Datum: centre of the plate's underside; x is the direction of travel.

- Joins two ball blocks into one carriage of a small router, and carries a gantry cheek or a tool slide on its outer face.
- Blocks: 42 mm long, 56 mm over their end caps, from y = 17.7 to 34 on both sides, 14 mm high, tops against the underside. M4 threads at x ±12, y ±27. Their 8 mm shafts run between them, at y ±16. They need an adjustable sideways preload onto these shafts.
- Cheek or slide: lies flat on the outer face. Clearance holes for M6 at 23 mm from the centre on both axes; 4 mm dowels at x ±31, both for a cheek, one of them for the slide.
- A wiper at each end, beyond the caps: two 3.4 mm holes at y ±14, 5 mm above the underside.
- One carriage carries a switch target on its edge, on an M5 screw at x = 22.
- Load: with the tool midway across the machine, a stall twists the plate in its own plane with 72 N m; with the tool close to one cheek, that cheek's plate takes up to about 130 N m.
- Chips and dust; 400 a year.

A stall's 130 N m acts over blocks only 42 mm long, which makes a pair of forces of about 130 / 0.042 = 3.1 kN at their ends. Friction under four M4 screws should not carry that. The plate is therefore milled from 6061-T6 with a ledge along each side, 10 mm deep. One block lies against its ledge. The other has a 0.5 mm gap, and two M4 set screws, 30 mm apart, push it onto its shaft. They are reached from the side and can follow wear.

The plate is 76 × 80 mm and 10 mm thick. Its length puts the wipers 10 mm beyond the blocks' caps. The block screws sit in counterbores 4.4 mm deep, since cheek or slide covers that face.

Four M6 threads hold the neighbour, and dowels pressed into one or both of two reamed holes locate it. The holes in the edges, for wipers, set screws and switch target, are drilled in a jig. All four plates get the target's thread, so there is only one version.

CAD program (build123d, mm):

```python
"""Carriage plate. The set screws stay in reach from the side, and push their block on as it wears."""

from build123d import *

CORE = {3: 2.5, 4: 3.3, 5: 4.2, 6: 5.0, 8: 6.8}
CLEAR = {3: 3.4, 4: 4.5, 5: 5.5, 6: 6.6, 8: 9.0}
COUNTERBORE = {4: (8, 4.4), 5: (10, 5.4), 6: (11, 6.5)}
THREAD_DEPTH = {3: 8, 4: 10, 5: 13, 8: 24}
DRILL_DEPTH = {3: 10, 4: 12.5, 5: 15, 8: 28}
PLATE = 10
DOWEL_PRESS = 3.97
BLOCK_L = 42
BLOCK_Y = (17.7, 34)
BLOCK_Z = (1, 15)
BLOCK_SCREW_X, BLOCK_SCREW_Y = 12, 27
LEDGE_H, ADJUST_GAP = 10, 0.5  # one block lies against a milled ledge; two set screws behind the other preload both onto the shafts
ADJUSTER_X, ADJUSTER_Z = [-15, 15], 9.5
BLOCK_SCREWS = [(a * BLOCK_SCREW_X, b * BLOCK_SCREW_Y) for b in (1, -1) for a in (1, -1)]
CARRIAGE_L, CARRIAGE_W = 76, 80
DIAMOND_R = 23
DIAMOND = [(DIAMOND_R, 0), (0, DIAMOND_R), (-DIAMOND_R, 0), (0, -DIAMOND_R)]
CARRIAGE_DOWELS = [(-31, 0), (31, 0)]
WIPER_SCREW_Y = 14
FLAG_AT = 22  # along the carriage plate's edge
UP = (0, 0, 1)
REAR = (0, 1, 0)
FRONT = (0, -1, 0)
UNDER = (Align.CENTER, Align.CENTER, Align.MAX)


def at(origin, z=UP, x=None):
    return Plane(origin=origin, x_dir=x, z_dir=z).location


def on_top(points, z=PLATE):
    return Locations(*[(x, y, z) for x, y in points])


def tap(d, places):
    """Blind tapped holes; each place's z points out of the metal."""
    with Locations(*places):
        Cylinder(d / 2, THREAD_DEPTH[d], align=UNDER, mode=Mode.SUBTRACT)
        Cylinder(CORE[d] / 2, DRILL_DEPTH[d], align=UNDER, mode=Mode.SUBTRACT)


WIPER_HOLES = [at((a * CARRIAGE_L / 2, b * WIPER_SCREW_Y, PLATE / 2), (a, 0, 0)) for a in (1, -1) for b in (1, -1)]
CARRIAGE_FLAG_HOLE = at((FLAG_AT, -CARRIAGE_W / 2, PLATE / 2), FRONT)
ADJUSTER_HOLES = [at((x, CARRIAGE_W / 2, ADJUSTER_Z - BLOCK_Z[1]), REAR) for x in ADJUSTER_X]


def ledge(y0, y1):
    with Locations((0, (y0 + y1) / 2)):
        Box(BLOCK_L, y1 - y0, LEDGE_H, align=UNDER)


with BuildPart() as plate:
    with BuildSketch():
        RectangleRounded(CARRIAGE_L, CARRIAGE_W, 2)
    extrude(amount=PLATE)
    ledge(-CARRIAGE_W / 2, -BLOCK_Y[1])
    ledge(BLOCK_Y[1] + ADJUST_GAP, CARRIAGE_W / 2)
    with Locations(*ADJUSTER_HOLES):
        Cylinder(2, CARRIAGE_W / 2 - BLOCK_Y[1], align=UNDER, mode=Mode.SUBTRACT)
    with on_top(BLOCK_SCREWS):
        CounterBoreHole(CLEAR[4] / 2, COUNTERBORE[4][0] / 2, COUNTERBORE[4][1])
    with on_top(DIAMOND):
        Hole(3)
    with on_top(CARRIAGE_DOWELS):
        Hole(DOWEL_PRESS / 2)
    tap(3, WIPER_HOLES)
    tap(5, [CARRIAGE_FLAG_HOLE])

result = plate.part
```
